Back-up batteries in a robot's pedestal are changed through a window in its round front. Please design the cover for that window.

The column has an outside radius of 86 mm. The window is 76 wide and 54 high; take its centre as the datum. Four M4 threads, at least 8 deep, point at the column's axis, 37° to either side and 34 above and below the datum. A collar starts 42 above the datum.

A foam gasket, 2 thick when free, lies between column and cover and seals best at 1.45. It must keep out dust and weld spatter. The cover carries no load beyond a knock, and one person should be able to remove it with a hex key. The yearly need is 120.

A curved cover at an even distance from the column squeezes the foam equally everywhere. I roll 1.5 mm 5052 sheet to an inside radius of 87.45 mm, which is the column's 86 plus the 1.45 of squeezed foam.

Foam alone can't hold the cover at that distance: the screws would crush it at the corners well below 1.45 and bow the sheet between them. So each screw passes through a steel spacer 1.45 mm long, with a bore of 4.5 and 8 outside, and is drawn tight against it. Its ends are flat, which on this curve adds at most 0.1 to the gap. The spacers sit in the foam, and I ask the gasket's designer for an 8 mm hole at each screw.

The sheet spans 41° to each side. That puts its edge about 6 mm beyond the screw centres and leaves a sealing land of some 22 mm beside the window. It is 82 mm high: 7 mm outside the screws, and 1 mm clear of the collar above.

Outline and four Ø4.5 holes are laser-cut flat before rolling, so no forming tool is needed for 120 pieces. The panel is then tumbled and painted. 5052 takes this gentle curve without trouble, and the shape itself stiffens the sheet between the screws.

The part in CadQuery (millimetres):

```python
"""Panel. The front panel; with a window, its gasket.

The origin lies on the column's axis, 148 below the window's centre; z points up, and the window looks toward -Y.
"""

import math
import cadquery as cq

FOAM = 1.45  # as squeezed; a steel spacer of this length round each screw keeps it so
CLEAR = {2: 2.4, 2.5: 2.9, 3: 3.4, 4: 4.5, 5: 5.5, 6: 6.6, 10: 11}
COLUMN_R = 86
PANEL_Z, PANEL_HEIGHT, PANEL_ANGLE, PANEL_THICK = 148, 82, 41, 1.5
PANEL_SCREW_ANGLE, PANEL_SCREW_ROWS = 37, 68
PANEL_WINDOW = (76, 54)


def polar(r, angle):
    return r * math.cos(math.radians(angle)), r * math.sin(math.radians(angle))


def panel_planes():
    return [
        cq.Plane(
            origin=(*polar(COLUMN_R, side * PANEL_SCREW_ANGLE - 90), PANEL_Z),
            xDir=(0, 0, 1),
            normal=(*polar(1, side * PANEL_SCREW_ANGLE - 90), 0),
        )
        for side in (-1, 1)
    ]


def column_skin(r, thick, height, angle):
    return (
        cq.Workplane("XZ")
        .moveTo(r + thick / 2, PANEL_Z)
        .rect(thick, height)
        .revolve(2 * angle, (0, 0), (0, 1))
        .rotate((0, 0, 0), (0, 0, 1), -90 - angle)
    )


PANEL_OPENING = math.degrees(math.asin(PANEL_WINDOW[0] / 2 / COLUMN_R))

r = COLUMN_R + FOAM
thick = PANEL_THICK
window = False

panel = column_skin(r, thick, PANEL_HEIGHT, PANEL_ANGLE)
if window:
    panel = panel.cut(column_skin(r - 1, thick + 2, PANEL_WINDOW[1], PANEL_OPENING))
for plane in panel_planes():
    screws = (
        cq.Workplane(plane)
        .pushPoints([(-PANEL_SCREW_ROWS / 2, 0), (PANEL_SCREW_ROWS / 2, 0)])
        .circle(CLEAR[4] / 2)
        .extrude(FOAM + thick + 1)
    )
    panel = panel.cut(screws)

result = panel
```
